At the end of a helicopter's tail boom, an aluminium tube 40 mm across, this part joins the boom to two plates that carry the tail rotor's shaft. The plates' inner faces stand 24 mm to each side of the boom's axis, and each has holes for four M3 screws, 16 mm above and below the axis and 7 and 23 mm ahead of the boom's end. A drive belt inside the boom pulls the housing forward with about 150 N, and the housing must be turned upright on the boom before it is fixed. A belt pulley turns 16 mm behind the boom's end, and 33 mm below the axis a 3 mm control rod crosses only 7 mm behind that end, so nothing may reach either. It lives in rain and spray; 100 a year.

The housing has to be turned and then held without drilling the thin boom, which calls for a split clamp. I mill it from 6061: 48 mm wide to fill the space between the plates, 45 mm high and 30 mm long, flush with the boom's end.

Outline and 40 mm bore are cut in one set-up, so the plates stand parallel to the boom. A 2 mm slit runs down through two ears, and one M4 screw, 33 mm below the axis, draws it shut. With about 3 kN in the screw, grip along the boom is at least 2 × 0.15 × 3,000 = 900 N against the belt's 150 N.

Beside the bore only 4 mm of metal is left, but 16 mm above and below the axis there is enough for M3 threads 6 mm deep. The ears blend into the body with 5.5 mm radii, where the screw's pull bends them.

CAD program (build123d, mm):

```python
"""Tail block. The origin is on the boom's axis, 15 mm ahead of the boom's end; Z runs aft along the boom, Y up."""

import math
from functools import cache
from build123d import *

BOOM_D = 40
EAR = 8
SLIT = 2
PINCH_DROP = 33
TAIL_HALF = 24
TAIL_BLOCK_L = 30
TAIL_SCREWS = (8, 16)
X = Vector(1, 0, 0)
Z = Vector(0, 0, 1)
SIDES = (-1, 1)
UP = (Align.CENTER, Align.CENTER, Align.MIN)
COARSE = {3: 0.5, 4: 0.7, 5: 0.8, 6: 1, 8: 1.25, 10: 1.5}
CORE = {3: 2.5, 4: 3.3, 5: 4.2, 6: 5, 8: 6.8, 10: 8.5}
LEAD_IN = 0.4


def at(point, z=Z, x=None):
    return Plane(point, x_dir=x, z_dir=z).location


def corners(x, y, *rest):
    return [(-x, -y, *rest), (x, -y, *rest), (x, y, *rest), (-x, y, *rest)]


def rounded_line(points, radii, closed=False):
    """Straights through the points, with an arc at each corner that has a radius."""
    points, stops = [Vector(p) for p in points], []
    for k, (p, r) in enumerate(zip(points, radii)):
        if not r:
            stops.append((p,))
            continue
        a, b = (points[k - 1] - p).normalized(), (points[(k + 1) % len(points)] - p).normalized()
        half = math.acos(a.dot(b)) / 2
        stops.append((p + a * r / math.tan(half), p + (a + b).normalized() * (r / math.sin(half) - r), p + b * r / math.tan(half)))
    edges = []
    for here, after in zip(stops, stops[1:] + stops[:closed]):
        if len(here) == 3:
            edges.append(Edge.make_three_point_arc(*here))
        if (after[0] - here[-1]).length > 1e-6:
            edges.append(Edge.make_line(here[-1], after[0]))
    return Wire(edges)


def outline(points, plane=Plane.XY):
    """A sketch through corners (u, v) or (u, v, radius)."""
    return plane * Face(rounded_line([p[:2] for p in points], [p[2] if len(p) > 2 else 0 for p in points], True))


def boss(d, points, way, length, mode=Mode.ADD):
    with Locations(*[at(p, way) for p in points]):
        Cylinder(d / 2, length, align=UP, mode=mode)


def holes(d, points, way, depth):
    boss(d, points, way, depth, Mode.SUBTRACT)


def tapped(m, points, way, depth):
    """Blind threads; the core hole runs three pitches on."""
    holes(m, points, way, depth)
    holes(CORE[m], points, way, depth + 3 * COARSE[m])


def seats(d, points, way, depth):
    """Fitting bores with a lead-in."""
    holes(d, points, way, depth)
    with Locations(*[at(p, way) for p in points]):
        Cone(d / 2 + LEAD_IN, d / 2 - LEAD_IN, 2 * LEAD_IN, align=UP, mode=Mode.SUBTRACT)


def block(xs, ys, zs, mode=Mode.ADD):
    with Locations((sum(xs) / 2, sum(ys) / 2, sum(zs) / 2)):
        Box(*(abs(b - a) for a, b in (xs, ys, zs)), mode=mode)


def pinch(screw_y, slit_from=0):
    """A slit toward -Y, and the holes of the M4 screw that draws it shut."""
    block((-SLIT / 2, SLIT / 2), (screw_y - 20, slit_from), (-50, 50), Mode.SUBTRACT)
    holes(4.5, [(0, screw_y, 0)], X, EAR)
    holes(4, [(0, screw_y, 0)], -X, EAR)


def ears(screw_y):
    return outline([(-EAR, screw_y - 5, 2), (EAR, screw_y - 5, 2), (EAR, 0), (-EAR, 0)])


def blend_ears(sketch, screw_y, r):
    fillet([v for v in sketch.vertices() if abs(abs(v.X) - EAR) < 1e-6 and screw_y < v.Y < 0], r)


@cache
def make_tail_block():
    with BuildPart() as clamp:
        with BuildSketch() as plan:
            RectangleRounded(2 * TAIL_HALF, 45, 2)
            add(ears(-PINCH_DROP))
            blend_ears(plan, -PINCH_DROP, 5.5)
        extrude(amount=TAIL_BLOCK_L / 2, both=True)
        seats(BOOM_D, [(0, 0, -TAIL_BLOCK_L / 2)], Z, TAIL_BLOCK_L)
        for s in SIDES:
            tapped(3, [(s * TAIL_HALF, y, z) for z, y in corners(*TAIL_SCREWS)], X * -s, 6)
        pinch(-PINCH_DROP)
    return clamp.part


result = make_tail_block()
```
